The arm unit of our trainer turns on a vertical pivot at the top of a leaning column. Design the piece that joins pivot and column, 150 a year.

Datum: the pivot's axis and the piece's top face, y toward the patient. The pivot has a 25 mm spigot. The column, flat oval tube of 31.75 × 63.5 mm, leans 30 degrees toward the patient and meets the underside with its centre at y = -6.3. An M10 clamp screw at y = 67 works upward against the arm unit with 2 kN.

With the cranks facing the patient, an 8 mm lock pin stands at (2.5, 42) and drops 4.5 mm below the top face. It must have 0.75 mm of freedom toward +x and at least 5.1 mm toward -x. An 8 mm inductive sensor at (-9, 60), 1 mm above, must detect the piece there, and lose it once the unit has turned 7 degrees and carried the sensor toward -x.

Cut at 30 degrees, the column's end is 73 mm long. A rounded pad of 80 × 38 mm leaves about 3 mm all round it for the weld. From the pad a lug 24 mm wide runs out to the clamp screw.

The lug's width also serves the sensor. At rest most of its face lies over steel; after 7 degrees it has moved past the edge at x = -12. The lock pin gets a blind hole of 15 mm at (0, 42), which gives it 1 mm one way and 6 mm the other. The pin meets the wall at about 8 degrees, after the sensor has switched.

That hole weakens the lug. Its two side walls alone, 4.5 mm each, see 2 kN × 25 mm on 0.24 cm³, about 207 MPa. So the plate is S355, 12.7 mm thick, which also gives the M10 over eight turns of thread. It is plasma-cut, drilled, tapped and tumbled, since hands can reach it, then welded and chromed with the column.

CAD program (build123d, mm):

```python
"""Head plate. Caps the inner column; its lug takes the clamp knob.
z = 0 is the underside, on the pivot's axis; the brief's datum, the top face, is at z = HEAD_T."""

import math
from build123d import *

WHEEL_D = 150
BASE_Z = WHEEL_D / 2
LEAN, COLUMN_AHEAD = 30, 12
COLUMN = Pos(0, 0, BASE_Z) * Rot(-LEAN, 0, 0) * Pos(0, -COLUMN_AHEAD, 0)
HEAD_T = 12.7
HEAD_Z = 894
PIVOT_Y = 458
PIVOT_SPIGOT = 25
CLAMP_Y = 525
CATCH_D = 15
CATCH_DEPTH = 5.5
SWIVEL_PIN_Y = 500


def on_column(y, z):
    """A point of the column's frame, as (y, z) of the machine."""
    p = (COLUMN * Pos(0, y, z)).position
    return p.Y, p.Z


def outline(*points, plane=Plane.XY):
    """A closed sketch through (u, v) points. A third number rounds that corner; a negative one chamfers it."""
    corners = []
    for before, here, after in zip(points[-1:] + points[:-1], points, points[1:] + points[:1]):
        at, size = Vector(here[:2]), here[2] if len(here) > 2 else 0
        a, b = (Vector(before[:2]) - at).normalized(), (Vector(after[:2]) - at).normalized()
        half = math.radians(a.get_angle(b)) / 2
        back = size / math.tan(half) if size > 0 else -size
        crown = at + (a + b).normalized() * (size / math.sin(half) - size) if size > 0 else None
        corners.append((at + a * back, crown, at + b * back))
    with BuildSketch(plane) as sketch:
        with BuildLine():
            for (start, crown, end), following in zip(corners, corners[1:] + corners[:1]):
                if crown is not None:
                    ThreePointArc(start, crown, end)
                elif (end - start).length > 1e-6:
                    Line(start, end)
                if (following[0] - end).length > 1e-6:
                    Line(end, following[0])
        make_face()
    return sketch.sketch


def half_section(*points):
    """The (radius, z) outline of a round piece."""
    return outline(*points, plane=Plane.XZ)


HEAD_UNDER = HEAD_Z - HEAD_T
INNER_TOP = (HEAD_UNDER - on_column(0, 0)[1]) / math.cos(math.radians(LEAN))


def turned(*points):
    with BuildPart() as p:
        revolve(half_section(*points), Axis.Z)
    return p.part


r = CATCH_D / 2
catch = turned((0, 0), (r, 0), (r, -CATCH_DEPTH), (0, -CATCH_DEPTH - 0.6 * r))
with BuildPart() as p:
    with BuildSketch():
        with Locations((0, on_column(0, INNER_TOP)[0] - PIVOT_Y)):
            SlotOverall(80, 38, rotation=90)
        with Locations((0, (CLAMP_Y - PIVOT_Y) / 2)):
            SlotCenterToCenter(CLAMP_Y - PIVOT_Y, 24, rotation=90)
    extrude(amount=HEAD_T)
    Hole(PIVOT_SPIGOT / 2)
    with Locations((0, CLAMP_Y - PIVOT_Y)):
        Hole(10 / 2)
    with Locations((0, SWIVEL_PIN_Y - PIVOT_Y, HEAD_T)):
        add(catch, mode=Mode.SUBTRACT)  # for the swivel's lock pin

result = p.part
```
